- Two of these, side by side, turn the main cross shaft of a lift for 1000 kg. A push rod works between them.
- Datum: the shaft's axis. The shaft is a hexagon, 32 mm across flats.
- Rod pin: 16 mm, its axis 80 mm from the shaft's, in line with a corner of the hexagon.
- The pair stands 14 mm apart. The rod between them is 12 mm plate, and tube spacers of 42 mm outside diameter and an end washer clamp the hubs.
- Levers and spacers form one clamped stack, so each thickness must hold 0.05 mm.
- Load: 11 kN from the rod, shared by the pair, on every lift. The shaft swings 47 degrees.
- Dry indoor use. 1200 a year.

Each lever takes 5.5 kN at 80 mm, which is 440 Nm through its hexagon. With 8 mm of thickness, and pressure rising toward the corners, the flats see about 320 MPa at their ends. That is too close to the yield of S355, so I choose 42CrMo4.

The outline is two round ends joined by tangents. A hub of 32 mm radius leaves 13.5 mm outside the hexagon's corners and gives the spacers a full seat. An eye of 18 mm radius leaves 10 mm round the pin, where the stress is only 5500/(2 x 10 x 8) = 34 MPa.

The blank is laser-cut with a pilot hole. Rolled plate varies too much for the stack, so both faces are machined to 8 mm. Then the pin hole is reamed and the hexagon broached to 32.05 mm, a close sliding fit on the shaft. Black oxide is thin enough to leave these fits alone.

The part in OpenSCAD (millimetres):

```openscad
// Drive lever.

$fn = 96;

THIN = 8;
LEVER = 80;
HEX = 32;
HUB_EYE = 32;
PIN = 16;
EYE = 18;

HEX_HOLE = HEX + 0.05;

eps = 0.01;

module bore(diameter, z0, z1) {
    translate([0, 0, z0 - eps])
        cylinder(d = diameter, h = z1 - z0 + 2 * eps);
}

// A lever's outline: two round ends and their tangents.
module taper(length, root, tip) {
    hull() {
        circle(r = root);
        translate([length, 0]) circle(r = tip);
    }
}

module hexagon(across_flats) {
    circle(r = across_flats / 2 / cos(30), $fn = 6);
}

difference() {
    linear_extrude(height = THIN)
        difference() {
            taper(LEVER, HUB_EYE, EYE);
            hexagon(HEX_HOLE);
        }
    translate([LEVER, 0, 0]) bore(PIN, 0, THIN);
}
```
